Where a servo's lead leaves its plastic case, we need something that stops tugs from reaching the solder joints and stops the lead from kinking at the edge. The lead is flat: three cores of 1.2 mm side by side.

Datum is the lead's axis at the case's outer face. The wall is 1 mm thick and splits on the lead's axis. Each half has half of an opening, 5.8 mm wide on the split and 2.8 mm high in all, with sides leaning 5 degrees. Inside the wall there is room 7.8 mm wide and 2 mm long, with a floor 1.4 mm below the axis. Outside, the car leaves a notch 10 mm wide and 6 mm long.

Mud and dust should not get in round the lead. It is threaded on before soldering, 50,000 times a year.

A soft plug that the two case halves squeeze does all three jobs without a clip or glue, so I mould it in thermoplastic elastomer.

The neck follows the opening's shape but is 0.3 mm larger each way. Closing the case compresses it, which shuts out dust and tightens its hold on the lead. The passage is 3.6 x 1 mm for cores 1.2 mm thick, so it grips them before the case is closed; the pull it holds has to be tested.

Flanges 1 mm thick on both sides of the wall keep the plug from sliding either way. The inner one is 7.6 mm wide and ends level with the floor, 1.4 mm below the axis.

Outside, a 4 mm tapered tail spreads the bend along the lead. With the outer flange it stands out 5 mm and fits the car's notch. The mould parts on the lead's plane, and a side core forms the passage.

The model, in CadQuery:

```python
"""Strain relief. Its origin is on the lead's axis, in the outer face of the case."""

import math
import cadquery as cq

WALL = 1
CORE_D = 1.2
NECK, NECK_DRAFT, FLANGE, FLANGE_T, TAIL_L = (5.8, 2.8), 5, (7.6, 4.4), 1, 4
NECK_SQUEEZE, LEAD_SQUEEZE = 0.3, 0.2  # the case pinches the neck, and the passage grips the lead
PASSAGE = (3 * CORE_D, CORE_D - LEAD_SQUEEZE)


def tan(degrees):
    return math.tan(math.radians(degrees))


def notch(length, oversize=0):
    """The notch in the seam, and with oversize the strain relief's neck: along X, drafted both ways from the seam."""
    half, high = (NECK[0] + oversize) / 2, (NECK[1] + oversize) / 2
    narrow = half - high * tan(NECK_DRAFT)
    return (
        cq.Workplane("YZ", origin=(-WALL, 0, 0))
        .polyline([(half, 0), (narrow, high), (-narrow, high), (-half, 0), (-narrow, -high), (narrow, -high)])
        .close()
        .extrude(length)
    )


def rounded_rect(width, height, radius):
    return cq.Sketch().rect(width, height).vertices().fillet(radius)


flange = cq.Workplane("YZ").placeSketch(rounded_rect(*FLANGE, 0.5)).extrude(FLANGE_T)
tail = (
    cq.Workplane("YZ", origin=(FLANGE_T, 0, 0))
    .placeSketch(rounded_rect(NECK[0], NECK[1] + 0.4, 1))
    .extrude(TAIL_L, taper=4)
)
inner_flange = (
    cq.Workplane("YZ", origin=(-WALL, 0, (FLANGE[1] - NECK[1]) / 4))
    .placeSketch(rounded_rect(FLANGE[0], (FLANGE[1] + NECK[1]) / 2, 0.5))
    .extrude(-FLANGE_T)
)
passage = cq.Workplane("YZ").slot2D(*PASSAGE).extrude(2 * TAIL_L, both=True)

relief = notch(WALL, NECK_SQUEEZE).union(flange).union(tail).union(inner_flange).cut(passage)

result = relief
```
